- Body of a gate valve's air actuator; 400 a year.
- Datum: mounting face, on the stem's axis. Depths in mm run toward the lid.
- Valve flange: M3 screws at (±20.5, ±6.5). A 33.9 rim at depth 39.5 to 42 centres the cylinder; a 32 tube lies ahead.
- Rod: 12, with a 30 cam drum moving between depths 45 and 76. Bush 18 × 12 long; O-ring 11.5 × 2.
- Piston: 14 long, moving between depths 100 and 132. Its seal needs a 40 bore and travels from 104 to 125.
- Lid: 41.9 spigot, depth 132 to 142; four M4 screws.
- One side: switch box with four M4 screws; inside it, a switch bracket with two M3 screws at x −10, depths 42.4 and 64.3; levers reach the drum at depths 49.6 and 71.4. Air manifold, 29 from the axis: 3 mm ports at depths 95 and 129, two M3 screws.
- Supply 5 to 7 bar; design for 8.3. Air leaking past the rod must escape. Below 50 °C.

Many parts bolt to this one, so I mill it from 6061 as a block with flat sides, 53 × 49 × 142 mm without its pad.

The 40 mm bore, 18 mm bush seat and 15.3 mm seal recess are all cut from the lid end, so they share one axis. The bush closes the recess, which saves an inside groove.

From depth 127 the bore widens to 42 mm. Closing air enters there, beyond the piston seal's travel, so the seal never crosses a hole edge. Opening air comes through the floor. At 8.3 bar the 3.5 mm side wall sees 0.83 × 21 / 3.5 = 5 MPa.

A 6 mm pad carries the manifold. Without it, the 8.5 mm deep screw holes would break into the bore.

The front chamber is 34 mm, to fit the centring rim. A 9 × 45 mm window admits the switch levers. Through it, air that leaks past the rod would reach only the closed switch box, which has no sure vent, and pressure could build up in both. So a 3 mm hole through the 7.5 mm chamber wall, from the flat side at x −24.5, at y 0 and depth 60, lets the air out. The drum clears the wall by 2 mm and never shuts the hole. Anodising protects the surface.

The part in CadQuery (millimetres):

```python
"""Cylinder."""

import cadquery as cq
from math import atan2, cos, radians, sin, sqrt

BOLT_ROW = 20.5
GROOVE_W = 2.7
CORNER_R = 2.2
STROKE = 18
STEM_L = 50
STEM_SOCKET = 3
TUBE_WALL = 1.5
BELLOWS_AT = -2
ROD_BUSH_D = 18
ROD_BUSH_SEAT = 12.5
ROD_CLEAR = 12.5
CYL_L = 142
CYL_H = 49
CYL_NEAR = -30
CYL_FAR = 23
CYL_R = (4, 1)
CHAMBER_D, CHAMBER_L, CYL_BORE, FLOOR_AT, LEAD_IN = 34, 80, 40, 100, 0.5
MOUTH_D = 42
MOUTH_AT = 127
ROD_D = 12
CAM_D = 30
CAM_FLAT = 1
CAM_RAMP = 6
CAM_RISE = 4.5
RUN_DEPTH = 1.65
CYL_SCREWS = [(s * BOLT_ROW, y) for s in (1, -1) for y in (-6.5, 6.5)]
LID_SCREWS = [(s * 19, y) for s in (1, -1) for y in (CYL_NEAR + 5.5, CYL_FAR - 5.5)]
ROD_AT = BELLOWS_AT + STEM_L - STEM_SOCKET
ROD_BUSH_AT = FLOOR_AT - ROD_BUSH_SEAT
BOX_L = 83
BOX_SCREW_IN = 5
BOX_AT = 41.5
BOX_SCREWS = [(s * (CYL_H / 2 - BOX_SCREW_IN), t * (BOX_L / 2 - BOX_SCREW_IN)) for s in (1, -1) for t in (1, -1)]
VALVE_AT = 112
VALVE_H = 24
MANIFOLD_L = 51
MANIFOLD_SHIFT = 3.5
PAD_H = 6  # a pad on the cylinder carries the manifold and keeps its screws out of the bore
AIR_D, AIR_HOLES, FLOOR_HOLE = 3, [(0, -17), (0, 17)], (4, 14, 7)
MANIFOLD_SCREWS = [(8, -8), (-8, 8)]
LEVER_AT, LEVER_L, LEVER_RISE, LEVER_ROLLER, LEVER_LIFT, LEVER_PRESS = (-8.6, 7.6), 16, 3.4, 4.8, 12.5, 9  # pressed 0.4 past its operating point
WINDOW = 9, 45
LEAK_VENT = 3, 60  # diameter and depth; air that leaks past the rod escapes here
BRACKET_DROP = 10
TAPPED = {"front": 8.5, "lid": 10, "box": 9.5, "bracket": 6.6, "manifold": 8.5}  # depths of the blind threads
PRESSED, RAMP = radians(LEVER_LIFT - LEVER_PRESS), atan2(CAM_RISE, CAM_RAMP)
SWITCH_SPAN = STROKE + CAM_FLAT + LEVER_ROLLER * sin(RAMP)
SWITCH_AT = ROD_AT + CAM_RAMP + (CAM_FLAT + STROKE) / 2 - LEVER_AT[0] - LEVER_L * cos(PRESSED) + LEVER_RISE * sin(PRESSED)
SIDES = (1, -1)


def turned(outline):
    """A piece turned about z from its half section of (radius, height)."""
    return cq.Workplane("XZ").polyline(outline).close().revolve(360, (0, 0, 0), (0, 1, 0))


def cylinder_blank(length):
    return (
        cq.Workplane("XY", origin=(0, CYL_NEAR, 0))
        .box(CYL_H, CYL_FAR - CYL_NEAR, length, centered=(True, False, False))
        .edges("|Z and <Y").fillet(CYL_R[0])
        .edges("|Z and >Y").fillet(CYL_R[1])
    )


def side_holes(places, along, d, depth, out=0):
    """Holes into the cylinder's far side, from (drop, depth) pairs about a depth."""
    return (
        cq.Workplane("XZ", origin=(0, CYL_FAR + out, along))
        .pushPoints([(-drop, z) for drop, z in places])
        .circle(d / 2)
        .extrude(depth)
    )


BRACKET_SCREWS = [(BRACKET_DROP, s * SWITCH_SPAN / 2) for s in SIDES]


def cylinder_bore():
    """Chamber, rod seal, bush seat, piston bore and mouth; both lead-ins are 30 degrees."""
    chamber, seal, bore, mouth, seal_at = CHAMBER_D / 2, ROD_D / 2 + RUN_DEPTH, CYL_BORE / 2, MOUTH_D / 2, ROD_BUSH_AT - GROOVE_W
    return [(0, 0), (chamber + TUBE_WALL, 0), (chamber, TUBE_WALL), (chamber, CHAMBER_L), (ROD_CLEAR / 2, CHAMBER_L), (ROD_CLEAR / 2, seal_at), (seal, seal_at),
            (seal, ROD_BUSH_AT), (ROD_BUSH_D / 2, ROD_BUSH_AT), (ROD_BUSH_D / 2, FLOOR_AT), (bore, FLOOR_AT), (bore, MOUTH_AT - (mouth - bore) * sqrt(3)),
            (mouth, MOUTH_AT), (mouth, CYL_L - LEAD_IN * sqrt(3)), (mouth + LEAD_IN, CYL_L), (0, CYL_L)]


pad = cq.Workplane("XY", origin=(0, CYL_FAR + PAD_H / 2, VALVE_AT + MANIFOLD_SHIFT)).box(VALVE_H, PAD_H, MANIFOLD_L)
front_taps = cq.Workplane("XY").pushPoints(CYL_SCREWS).circle(3 / 2).extrude(TAPPED["front"])
lid_taps = cq.Workplane("XY", origin=(0, 0, CYL_L)).pushPoints(LID_SCREWS).circle(4 / 2).extrude(-TAPPED["lid"])
floor_hole = cq.Workplane("XY", origin=(0, FLOOR_HOLE[1], FLOOR_AT)).circle(FLOOR_HOLE[0] / 2).extrude(-FLOOR_HOLE[2])
leak_vent = cq.Workplane("YZ", origin=(-CYL_H / 2, 0, LEAK_VENT[1])).circle(LEAK_VENT[0] / 2).extrude(CYL_H / 2)  # ends inside the chamber

# window for the switch levers
window = (
    cq.Workplane("XZ", origin=(0, CYL_FAR, SWITCH_AT))
    .rect(*WINDOW)
    .extrude(CYL_FAR - CAM_D / 2)
    .edges("|Y")
    .fillet(CORNER_R)
)

block = (
    cylinder_blank(CYL_L)
    .union(pad)
    .cut(turned(cylinder_bore()))
    .cut(front_taps)
    .cut(lid_taps)
    .cut(side_holes(BOX_SCREWS, BOX_AT, 4, TAPPED["box"]))
    .cut(side_holes(MANIFOLD_SCREWS, VALVE_AT, 3, TAPPED["manifold"], PAD_H))
    .cut(side_holes(BRACKET_SCREWS, SWITCH_AT, 3, TAPPED["bracket"]))
    .cut(side_holes(AIR_HOLES, VALVE_AT, AIR_D, CYL_FAR + PAD_H - FLOOR_HOLE[1], PAD_H))  # drilled air passages
    .cut(floor_hole)
    .cut(window)
    .cut(leak_vent)
)

result = block
```
